- Counter blade of a hot gate cutter: a heated edge rises against it and stops 0.02 mm short.
- Datum: middle of this part's lower rear corner; z up, depth forward from its back.
- Moving edge: 50 mm long, 0.15 mm wide, starting at depth 0.25. Under load it may lean backward by 0.1 mm or more.
- Seat: a flat steel face at depth 4.4, from z = 6 up to a ceiling at z = 18.5. One end wall stands at x = −26, with a 3.2 mm corner radius at the ceiling.
- Two M4 screws come from the front at x = ±14, z = 11.5, and reach 3.6 mm into this part. Two M4 studs press on its top at x = −15 and 19.5. It must be able to rise by 0.5 mm.
- The moulding lies against the back.
- Load: up to 1960 N upward. Plastic melt and radiated heat.
- 400 a year.

The lean of the moving edge asks for a land and not a knife edge. I make it 0.6 mm wide: the moving edge starts 0.25 mm in front of its rear corner and can lean that far before it begins to leave the land. From there a bevel at 30° to the back runs up to the full 4.4 mm thickness, about 6.6 mm higher, and gives the gate room.

Tool steel O1 is milled soft with grinding stock. The edge is hardened, then faces, land and bevel are ground. O1 would soften if the land ran much above 200 °C, which remains to be measured.

The blade is 51 mm long, 0.5 mm more than the moving edge at each end. Its height of 17.5 mm leaves 1 mm under the ceiling for setting. Upper corners of 3 mm radius clear the seat's corner. The two M4 threads go right through, but the screws stop 0.8 mm short of the back.

The model, in build123d:

```python
"""Fixed blade. Counter blade; the origin is the middle of the corner between its land and its back.

Y runs up the blade (the brief's z) and Z forward from its back (the brief's depth).
CLAMP_Z and EDGE_Z are heights in the whole cutter; only their difference counts here.
"""

from math import radians, tan
from build123d import *

M4 = (4, 0.7, 3.3)
CLAMP_PITCH = 28
CLAMP_Z = 201
EDGE_Z = 189.5
FIXED_L, FIXED_H, FIXED_T, FIXED_LAND, FIXED_CORNER_R, FIXED_BEVEL_ANGLE = 51, 17.5, 4.4, 0.6, 3, 30


def pair(pitch):
    return (-pitch / 2, pitch / 2)


bevel_h = (FIXED_T - FIXED_LAND) / tan(radians(FIXED_BEVEL_ANGLE))
with BuildPart() as blade:
    with BuildSketch() as outline:
        Rectangle(FIXED_L, FIXED_H, align=(Align.CENTER, Align.MIN))
        fillet(outline.vertices().group_by(Axis.Y)[-1], FIXED_CORNER_R)
        with Locations(*[(x, CLAMP_Z - EDGE_Z) for x in pair(CLAMP_PITCH)]):
            Circle(M4[0] / 2, mode=Mode.SUBTRACT)
    extrude(amount=FIXED_T)
    with BuildSketch(Plane.YZ):
        Polygon((0, FIXED_LAND), (bevel_h, FIXED_T), (0, FIXED_T), align=None)
    extrude(amount=FIXED_L, both=True, mode=Mode.SUBTRACT)

result = blade.part
```
